We need the housing that hangs a lift screw from the cap of a mast. Take the screw's axis and the cap's underside as datum, x forward.

Two 15 × 35 × 11 angular contact bearings sit on the screw, under a lock nut 24 mm across and 8.5 mm high; the screw ends 2 mm above the nut. A loose ring, 34.8 mm outside and 14 mm high, passes the cap's pressure to the outer rings. The screw pulls down with up to 1,350 N.

The cap has M6 countersunk holes at x -15 and 35, 26 mm each side, and two 4 mm dowels at x 10, 26 mm each side, standing 6 mm out. A closing strip lies against the housing's front at x 44, with M4 screws 14 mm each side and 20 mm down. A rubber stop with an M4 × 10 stud goes underneath at x 31.

Free room: 32 mm behind the axis, 48 mm each side, 45 mm down. 200 a year.

Everything stacks from the cap down: 14 mm of ring, which leaves room for the lock nut and the screw's end, 22 mm of bearings, and a lip under them. With a 4 mm lip the block is 40 mm high.

The lip carries the load. Its shear area is π × 35 × 4 = 440 mm², so 1,350 N gives 3 MPa. Its 27 mm bore keeps clear of the turning inner rings.

The block is milled from 6061, 68 × 70 mm in plan. The 35 mm seat is bored from above in the same set-up as the holes for cap and dowels, so they stay true to each other. A 0.5 mm lead-in helps the bearings in.

The seat is 36 mm deep, just what ring and bearings add up to. Bearings can run 0.1 mm or more under their nominal width and never over it, so with these alone the cap would meet the block first and leave the outer rings loose. No single depth suits every pair of bearings, so the stack is made up at assembly: 25 × 35 mm shims go on top of the ring until they stand 0.05 to 0.1 mm above the block, and the cap presses on the outer rings through them. Shims can't lower a stack, so the seat's depth is toleranced upward only, 36 to 36.1 mm.

The axis lies nearer the rear screws, which take 70 per cent of the pull, 470 N each. Their M6 threads are 16 mm deep. The dowel holes are 4.1 mm, so the dowels stay in the cap. Front strip and stop get blind M4 threads.

The model, in FreeCAD:

```python
"""Top bearing block. z runs up from its underside, so the cap's underside is at z = 40."""

import math
import FreeCAD as App
import Part
from FreeCAD import Vector

UP = Vector(0, 0, 1)
DOWN = Vector(0, 0, -1)
BACK = Vector(-1, 0, 0)
SIDES = (1, -1)  # left, right
PITCH = {3: 0.5, 4: 0.7, 5: 0.8, 6: 1, 8: 1.25}  # ISO coarse threads
TAP_DRILL = {3: 2.5, 4: 3.3, 5: 4.2, 6: 5, 8: 6.8}
LEAD_IN = 0.5


def both(points):
    """The points on the left, then their images on the right."""
    return [(p[0], side * p[1], *p[2:]) for side in SIDES for p in points]


def level(points, z):
    return [(x, y, z) for x, y in points]


DOWEL_HOLE = 4.1
DOWEL_DEEP = 8
B7202 = (15, 35, 11)
STRIP_X = 44
STRIP_BOLT_Y = 14
BLOCK_REAR, BLOCK_HALF = -24, 35
BLOCK_BOLTS, BLOCK_DOWELS = both([(-15, 26), (35, 26)]), both([(10, 26)])
TOP_BLOCK_H = 40
TOP_LIP = 4
LIP_BORE = 27  # clears the inner rings
BUFFER_X = 31


def drilled(points, along, d, depth, point):
    """A blind hole ends in its drill's point, of so many degrees."""
    tools = []
    for p in points:
        mouth = Vector(*p)
        tools.append(Part.makeCylinder(d / 2, depth, mouth, along))
        tools.append(Part.makeCone(d / 2, 0, d / 2 / math.tan(math.radians(point / 2)), mouth + along * depth, along))
    return tools


def tapped(points, along, size, depth):
    """A blind hole is drilled three pitches deeper than its thread."""
    tools = []
    for p in points:
        mouth = Vector(*p)
        tools.append(Part.makeCylinder(TAP_DRILL[size] / 2, depth + 3 * PITCH[size], mouth, along))
        tools.append(Part.makeCylinder(size / 2, depth, mouth, along))
    return tools


def bearing_seat(d, mouth, floor, end, lip=LIP_BORE):
    """The room of a bore with a lead-in at its mouth and a shoulder at its floor, open on to end."""
    return [
        Part.makeCone(d / 2 + LEAD_IN, d / 2, LEAD_IN, Vector(0, 0, mouth), DOWN),
        Part.makeCylinder(d / 2, mouth - floor, Vector(0, 0, mouth), DOWN),
        Part.makeCylinder(lip / 2, mouth - end, Vector(0, 0, mouth), DOWN),
    ]


def strip_holes(height):
    return tapped(both([(STRIP_X, STRIP_BOLT_Y, height / 2)]), BACK, 4, 10)


TOP_BLOCK_HOLES = tapped(level(BLOCK_BOLTS, TOP_BLOCK_H), DOWN, 6, 16) + drilled(level(BLOCK_DOWELS, TOP_BLOCK_H), DOWN, DOWEL_HOLE, DOWEL_DEEP, 140)
TOP_BUFFER_HOLE = tapped([(BUFFER_X, 0, 0)], UP, 4, 12)

block = Part.makeBox(STRIP_X - BLOCK_REAR, 2 * BLOCK_HALF, TOP_BLOCK_H, Vector(BLOCK_REAR, -BLOCK_HALF, 0))
block = block.makeFillet(3, [e for e in block.Edges if e.BoundBox.ZLength > TOP_BLOCK_H / 2])
block = block.cut(bearing_seat(B7202[1], TOP_BLOCK_H, TOP_LIP, 0))  # 36 to 36.1 deep; shims on the ring bring the stack 0.05 to 0.1 above the block
block = block.cut(TOP_BLOCK_HOLES + TOP_BUFFER_HOLE + strip_holes(TOP_BLOCK_H))

result = block.removeSplitter()
Part.show(result)
```
